- Front panel for the middle of a rack server, seen by everyone who opens the rack.
- Datum: centre of the panel, on the steel screen behind it. x across, z up, in mm.
- The screen has 4.4 mm square holes at 5.4 pitch, but only in the outermost ring of a 25 × 13 field centred on the datum. Air enters there; the rest is shut.
- The panel beside it shows the same pattern, 24 × 13, with every cell open. The two should look alike.
- The screen offers four 2.5 mm holes at x ±40.5, z ±37.1, reached from behind.
- Room between the neighbours: 143 wide, 79 high. The chassis lip ends 17 in front of the screen.
- Indoor air to 35 °C; material must be flame retardant.
- Load: a careless hand. 100,000 a year.

A field of 325 small cells with a rim and screw bosses calls for one moulding, in PC-ABS V0 for the flame rating. It is 142.4 × 78.8 mm at the screen and 14 mm deep, so it stays 3 mm behind the chassis lip.

The 72 cells of the outer ring go right through and line up with the screen's holes. The other 253 are only 0.7 mm deep. From the front they continue the pattern, while 1.8 mm of wall stays behind them. The face is 2.5 mm thick, because the webs between open cells are only 1 mm wide.

Behind the face there is just a 1.6 mm rim, with 0.6 degrees of draft and 0.8 mm radii inside. Four bosses take 2.2 mm tapping screws from behind, in 1.8 mm holes, so no fixing shows. They run into the rim, which supports them, and stay clear of the cells.

The part in FreeCAD (millimetres):

```python
"""Middle grille. Its datum, the panel's centre on the screen, lies at (0, -5, 43.7); the front faces -y."""

import FreeCAD as App
import Part
from FreeCAD import Vector
from math import radians, sin, tan

DRAFT = 0.6
COVE = 0.8
FRONT_Y = -5
CELL, CELL_PITCH, CELL_ROWS, GRILLE_Z, GRILLE_Y, GRILLE_T, GRILLE_HALF = 4.4, 5.4, 13, 43.7, -19, 2.5, 39.4
columns, half = 25, 71.2
GRILLE_SCREWS = [(x, z) for x in (-40.5, 40.5) for z in (-37.1, 37.1)]  # from the grille's centre


def drafted_block(half_x, half_z, length):
    """Block from FRONT_Y towards -y, centred on the grille and narrowing by the draft."""
    inset = length * tan(radians(DRAFT))
    return Part.makeWedge(
        -half_x + inset, FRONT_Y - length, GRILLE_Z - half_z + inset,
        GRILLE_Z - half_z, -half_x,
        half_x - inset, FRONT_Y, GRILLE_Z + half_z - inset,
        GRILLE_Z + half_z, half_x,
    )


def cell(x, z, cell_depth):
    """Square cell sunk from the grille's face, centred at x, z from the grille's centre."""
    corner = Vector(x - CELL / 2, GRILLE_Y, GRILLE_Z + z - CELL / 2)
    return Part.makeBox(CELL, cell_depth, CELL, corner)


# The middle cells are blind: the grille is open only round its rim.
through = [
    ((i - (columns - 1) / 2) * CELL_PITCH, (j - (CELL_ROWS - 1) / 2) * CELL_PITCH)
    for i in range(columns)
    for j in range(CELL_ROWS)
    if i in (0, columns - 1) or j in (0, CELL_ROWS - 1)
]

depth = FRONT_Y - GRILLE_Y
cavity = drafted_block(half - 1.6, GRILLE_HALF - 1.6, depth - GRILLE_T)
cavity = cavity.makeFillet(COVE, [e for e in cavity.Edges if e.CenterOfMass.y < FRONT_Y - 0.01])
grille = drafted_block(half, GRILLE_HALF, depth).cut(cavity)

# Screw posts, widening towards the grille's face
length = depth - 1
back = Vector(0, -1, 0)
screw_points = [Vector(x, FRONT_Y, GRILLE_Z + z) for x, z in GRILLE_SCREWS]
posts = [Part.makeCone(2, 2 + length * sin(radians(DRAFT)), length, p, back) for p in screw_points]
grille = grille.fuse(posts).removeSplitter()
grille = grille.cut([Part.makeCylinder(1.8 / 2, 7, p, back) for p in screw_points])

# Open and blind cells
grille = grille.cut([cell(x, z, GRILLE_T) for x, z in through])
blind = [
    ((i - (columns - 1) / 2) * CELL_PITCH, (j - (CELL_ROWS - 1) / 2) * CELL_PITCH)
    for i in range(1, columns - 1)
    for j in range(1, CELL_ROWS - 1)
]
grille = grille.cut([cell(x, z, 0.7) for x, z in blind])

result = grille
Part.show(result)
```
